Please draw a cover for the open front of a robot's gripper. It keeps lint and fingers away from three small gears. There are two grippers per robot, so 200 a year.

Datum: the body's front face, x = 0 in its middle, z = 0 at its foot. The body is 52 wide. A mounting ear stands out in front up to z = 4, and the opening ends at z = 73. There are four M3 threads, at x = ±22 and z = 9 and 30. A camera bracket sits on top of the cover and shares the upper two screws.

The gears run 5.8 behind the front face. Somebody will press on the upper edge with a thumb, say 20 N, and the cover must not reach them.

A flat plate does this, so it is cut by laser from 5052 sheet in one operation, with no bends or threads.

It is 52 wide, flush with the body, and runs from z = 4.5 to 73. The half millimetre at the bottom clears the mounting ear. Four Ø3.4 holes match the threads.

The thumb sets the thickness. All screws lie low, so the upper 43 mm stand free like a springboard. At 2 mm, 20 N on the edge bends it 20 × 43³ / (3 × 70,000 × 34.7) = 0.2 mm, far from the gears 5.8 behind. The same 2 mm is a firm, flat seat for the camera bracket.

CAD program (CadQuery, mm):

```python
"""Gripper lid, drawn lying flat: y is the brief's height z, and z runs through the sheet from the outer face at 0 to the body's front face at 2."""

import cadquery as cq

CLEAR = {2: 2.4, 2.5: 2.9, 3: 3.4, 4: 4.5, 5: 5.5, 6: 6.6, 8: 9}
GRIP_HALF = 26
GRIP_TOP = 78
LID = 2
GRIP_WALL = 5
EAR = (15, 32, 4)
LID_HOLES = [(x, z) for x in (-22, 22) for z in (9, 30)]


def make_gripper_lid():
    bottom = EAR[2] + 0.5
    top = GRIP_TOP - GRIP_WALL
    return (
        cq.Workplane("XY")
        .center(0, (bottom + top) / 2)
        .rect(2 * GRIP_HALF, top - bottom)
        .extrude(LID)
        .cut(cq.Workplane("XY").pushPoints(LID_HOLES).circle(CLEAR[3] / 2).extrude(LID))
    )


result = make_gripper_lid()
```
